A toy robot's arm swings about an upright shoulder axis and slings a foam pellet of up to 1 g, 16 mm across and 10 mm high, with a slot 4 mm wide and 10 mm deep in its side. From that axis and the underside of the 23 mm bearing above, the arm must key into a hole 13.1 × 3.25 mm, pass 8.25 mm of bearing and washer, and be held up there by a rubber band 2.3 mm wide, while a second band pulls about 5 mm below the datum, behind the shoulder, and throws the arm with 0.11 N m. The edge of a 3 mm chest plate, 12 mm from the axis and down to about 8 mm below the datum, stops the swing at both ends, and 40,000 arms are needed a year.

The keyed hole takes a flat blade, so the whole arm is one piece of 3 mm MDF, laser-cut. A 13 mm tab rises through bearing and washer. Above 8.25 mm it has a neck 1 mm deep on each side for the band, and a round top that helps the band over. Shoulders 23 mm wide bear on the flange.

The throwing band sits on a finger 19 mm behind the axis, so 0.11 N m takes about 6 N across the arm. The finger is 3.5 mm wide, with a small head that keeps the band on.

In front, the claw's gap is 10.5 mm for the 10 mm pellet and opens outward. The pellet's slot straddles the board behind the gap. The arm thus drives it round until it slides out of the open end. The claw reaches 46 mm from the axis, for speed. Slits mark elbow and jaw.

The part in CadQuery (millimetres):

```python
"""Arm, drawn lying flat: x runs from the shoulder axis toward the claw, y up from the underside of the bearing.

The shoulder axis runs along y, in the middle of the board at z = 1.5.
"""

import cadquery as cq

THIN = 3
PLAY = 0.25                     # a slot over its tab
SLOT = THIN + PLAY
BAND_W = 2.3
NOTCH = 1                       # depth of a seat for a band or ring
SEAT_W = BAND_W + 0.2
TEE_H = 2                       # head of a finger that takes a band
TORSO_Z = 151                   # middle of the robot's torso, over the floor
WALL_HALF = 27                  # from there up to the plate that holds the shoulder bearing
SHOULDER_Z = TORSO_Z + WALL_HALF
FLANGE = 1
JOURNAL_L = SLOT
JOURNAL_H = FLANGE + JOURNAL_L
HALF = 6.5
ARM_Z = SHOULDER_Z - PLAY / 2 - FLANGE
SHOULDER_WASHER_Z = ARM_Z + FLANGE + JOURNAL_H
TAIL, TAIL_FINGER = 21, 3.5     # lever behind the shoulder, and its finger for the throw band
TAIL_ROOT, TAIL_SEAT = 14.5, -6         # near side and floor of the slot between that finger and the shoulder
JAW_X, JAW_Z, JAW_GAP = 33, -28, 10.5
ARM = [(11.5, 0), (12, -8, 8), (23, -12.5, 10), (30, -10, 6), (39.5, -11.5, 2), (46.5, -19.5, 1.5), (45, JAW_Z + JAW_GAP / 2, 1),
       (JAW_X, JAW_Z + JAW_GAP / 2, 1), (JAW_X, JAW_Z - JAW_GAP / 2, 1), (39.5, -33.5, 2), (42, -37.5, 1), (33.5, -39.5, 5), (22, -35.5, 2),
       (18, -29, 8), (4, -20.5, 12), (-TAIL, -18.5, 1.5), (-TAIL, TAIL_SEAT), (-TAIL_ROOT, TAIL_SEAT), (-TAIL_ROOT, -3, 2), (-11.5, 0)]
ELBOW_SLIT = [(14.5, -17.5, 0.7), (5, -12, 2), (2.5, -9, 0.7), (1, -10.5, 0.7), (3.5, -13.5, 3), (13.5, -19.5, 0.7)]
JAW_SLIT = [(39, -19.5, 0.7), (39, -17.5, 0.7), (28.5, -17, 5), (23.5, -21, 2), (19, -19.5, 0.7), (18, -21.5, 0.7), (22.5, -23.5, 2),
            (23.5, -28.5, 0.7), (26, -28, 0.7), (26, -23, 4), (29.5, -19.5, 3)]


def outline(*corners):
    """A closed outline through these corners, ready to extrude."""
    face = cq.Face.makeFromWires(cq.Wire.makePolygon([cq.Vector(*c[:2]) for c in corners], close=True))
    for x, y, radius in (c for c in corners if len(c) == 3):
        corner = min(face.Vertices(), key=lambda v: (v.Center() - cq.Vector(x, y)).Length)
        face = face.fillet2D(radius, [corner])
    return cq.Workplane("XY").add(face.outerWire()).toPending()


def tee(left, right, root, lip):
    """A finger that points along y, with a head that keeps a band on."""
    return [(right, root), (right, lip), (right + NOTCH, lip), (right + NOTCH, lip + TEE_H, 1),
            (left - NOTCH, lip + TEE_H, 1), (left - NOTCH, lip), (left, lip), (left, root)]


seat = SHOULDER_WASHER_Z + THIN - ARM_Z
lip = seat + SEAT_W

shoulder = (
    cq.Workplane("XY")
    .moveTo(-HALF, 0)
    .lineTo(-HALF, seat)
    .lineTo(NOTCH - HALF, seat)
    .lineTo(NOTCH - HALF, lip)
    .lineTo(-HALF, lip)
    .threePointArc((0, lip + HALF - 0.5), (HALF, lip))
    .lineTo(HALF - NOTCH, lip)
    .lineTo(HALF - NOTCH, seat)
    .lineTo(HALF, seat)
    .lineTo(HALF, 0)
    .close()
    .extrude(THIN)
)
finger = outline(*tee(-TAIL, TAIL_FINGER - TAIL, TAIL_SEAT, TAIL_SEAT + SEAT_W)).extrude(THIN)

result = (
    outline(*ARM)
    .extrude(THIN)
    .union(finger)
    .union(shoulder)
    .cut(outline(*ELBOW_SLIT).extrude(THIN))
    .cut(outline(*JAW_SLIT).extrude(THIN))
)
```
